Two sealed ball bearings, 20 x 42 x 12 mm, sit in the 40 mm wide eye of a robot arm, one flush with each face. Something must keep their inner rings apart when they are clamped endwise.

- Between the bearings the eye has a bore of 37 mm, 16 mm long.
- The inner rings are 27 mm outside; the part must not touch the seals beyond that.
- Clamping force: up to 12 kN.
- A 20 mm pin with a 1 mm chamfer is pushed through later, from one side. Nobody can reach in to line the part up.
- It turns with the inner rings, in the dry space between the seals.
- Quantity: 200 a year.

Nobody can guide this sleeve once both bearings are in, so it has to hold itself on centre. A collar in its middle, 36.4 mm across and 6 mm wide, lies in the 37 mm bore with 0.3 mm of play all round. The pin's 1 mm chamfer covers that offset and lifts the sleeve true as it enters.

The length is 16 mm, equal to the eye's shoulder, so inner and outer rings are spaced alike.

Outside the collar the sleeve is 25 mm across, 1 mm inside the edge of the inner ring and clear of the seals. The bore is 20.1 mm, to slide over the pin. After chamfers, each end bears on about 103 mm², and 12 kN gives 117 MPa. C45 carries that without settling, which would loosen the clamp.

All of it is round, so it is turned and bored from bar. It is the same from both ends and cannot be fitted the wrong way.

The part in CadQuery (millimetres):

```python
"""Elbow spacer."""

import cadquery as cq

LEAD = 0.5  # lead-in chamfer
B6004 = (20, 42, 12)
ARM_T = 40
SPACER_WALL = 2.5
SHOULDER_STEP = 2.5
SPACER_COLLAR, COLLAR_PLAY = 6, 0.6  # holds a spacer on centre until its pin comes


def turned(profile):
    """A solid of revolution about z from corners (radius, z)."""
    return cq.Workplane("XZ").polyline(profile).close().revolve(360, (0, 0), (0, 1))


def flipped(points):
    return [(x, -y) for x, y in points]


def spacer_half(bearing, eye):
    """The sleeve between two inner rings, from an end's bore to the middle of its collar"""
    bore, r = (bearing[0] + 0.1) / 2, bearing[0] / 2 + SPACER_WALL
    collar, end = (bearing[1] - COLLAR_PLAY) / 2 - SHOULDER_STEP, eye / 2 - bearing[2]
    return [
        (bore, end - LEAD),
        (bore + LEAD, end),
        (r - LEAD, end),
        (r, end - LEAD),
        (r, SPACER_COLLAR / 2),
        (collar - LEAD, SPACER_COLLAR / 2),
        (collar, SPACER_COLLAR / 2 - LEAD),
    ]


bearing = B6004
eye = ARM_T

half = spacer_half(bearing, eye)

result = turned(half + flipped(half)[::-1])
```
